Through this door an operator takes the drip tray out of a KOH etcher, and watches the process while it is shut. Seen from outside; measured from the middle of the opening's sill.
- Opening: 396 wide, 488 high; a seal round it reaches 8.5 mm from its edge
- Hinges: pins at 220 left, 60 and 470 up; leaf screws M4, 12 mm from the pin, 15 mm above and below
- Latch: 10 mm shaft at 176 right, 140 up; behind the door it turns a tongue 18 mm wide by 90°, from right to up, and the door must stop it at both ends
- Lock actuator, inside: two M4 screws 30 mm apart, centred 123 right, 480 up, reaching 9 mm into the door; holds 500 N
- Emergency key, 6 mm hole: 123 right, 503 up
- Swing 160°
- Alkali vapour, estimated at no more than 86 °C
- 12 a year

The operator must see through it and alkali must not cloud it, so it is clear PVC in the chlorinated grade that lasts at 90 °C. One flat sheet, routed and drilled, needs no frame.

The leaf is 438 × 552 mm. At the sides it laps the opening by 21 mm, which covers the seal with 12.5 mm to spare. Above and below it laps by 32 mm; at the top this brings the key's hole inside the leaf, 17 mm from its edge.

At 10 mm thick the leaf takes M4 threads directly. If someone pulls on a locked door, each actuator screw sees 250 / (π × 4 × 9) = 2.2 MPa along its thread, and up to twice that because the lock pulls above the screws. The door weighs about 3.5 kg, so its upper hinge is pulled with only 35 × 220 / 410 = 19 N.

The latch shaft turns in a 10.2 mm hole. Beside it are two 5 mm holes for pins, one below the tongue when shut and one to its left when open. Each pin's face is 9 mm to one side of the shaft's axis, half the tongue's width. Corners are rounded to 12 mm.

The part in build123d (millimetres):

```python
"""Side door, seen from outside, with its inner face on z = 0. y is the height above the floor; the opening's sill, from which the brief measures, lies at y = 710."""

from build123d import *

UP = (0, 0, 1)
SIDES = (-1, 1)
LOW = (Align.CENTER, Align.CENTER, Align.MIN)
WALL = 10
DOOR_T, DOOR_SILL, DOOR_LAP, DOOR_HEAD, DOOR_R = WALL, 710, 21, 32, 12
SIDE_DOOR = (396, 1198)
HINGE_HOLE_X = 12
HINGE_HOLE_Y = 15
HINGE_Z = (770, 1180)
LATCH_IN = 22
LATCH_Z = 850
TONGUE_W = 18
LATCH_BORE = 10.2
LATCH_STOP_D = 5
LATCH_STOP_R = 15
INTERLOCK_U = 123
INTERLOCK_RISE = 15
INTERLOCK_HOLES = 30
MAGNET_DROP = 8
RELEASE_HOLE = 6


def at(point, way=UP):
    """The place whose z axis points along way."""
    return Plane(origin=point, z_dir=way).location


def boss(places, d, length, way=UP, mode=Mode.ADD):
    with Locations(*[at(p, way) for p in places]):
        Cylinder(d / 2, length, align=LOW, mode=mode)


def drill(places, d, depth, way=UP):
    boss(places, d, depth, way, Mode.SUBTRACT)


def plate(w, d, t, r=0, middle=(0, 0), mode=Mode.ADD):
    with BuildSketch() as outline:
        with Locations(middle):
            RectangleRounded(w, d, r) if r else Rectangle(w, d)
    extrude(outline.sketch, amount=t, mode=mode)


def hinge_u(door):
    return -door[0] / 2 - DOOR_LAP - 1


def hinge_screws(door, leaf):
    """leaf: 1 on the wall, -1 on the door."""
    return [(hinge_u(door) - leaf * HINGE_HOLE_X, z + s * HINGE_HOLE_Y) for z in HINGE_Z for s in SIDES]


def latch_at(door):
    return (door[0] / 2 - LATCH_IN, LATCH_Z)


def latch_stops(door):
    """The pins that the tongue's flanks meet when it is shut and when it is open."""
    (u, z), flank = latch_at(door), (TONGUE_W + LATCH_STOP_D) / 2
    return [(u + LATCH_STOP_R, z - flank), (u - flank, z + LATCH_STOP_R)]


def interlock_at(door):
    return (INTERLOCK_U, door[1] + INTERLOCK_RISE)


def interlock_screws(door, rise):
    """rise: above the opening's head."""
    return [(INTERLOCK_U + s * INTERLOCK_HOLES / 2, door[1] + rise) for s in SIDES]


def door_leaf(door):
    plate(door[0] + 2 * DOOR_LAP, door[1] - DOOR_SILL + 2 * DOOR_HEAD, DOOR_T, DOOR_R, (0, (door[1] + DOOR_SILL) / 2))
    drill(hinge_screws(door, -1) + interlock_screws(door, -MAGNET_DROP), 4, DOOR_T)
    drill([latch_at(door)], LATCH_BORE, DOOR_T)
    drill(latch_stops(door), LATCH_STOP_D, DOOR_T)
    drill([interlock_at(door)], RELEASE_HOLE, DOOR_T)


with BuildPart() as p:
    door_leaf(SIDE_DOOR)

result = p.part
```
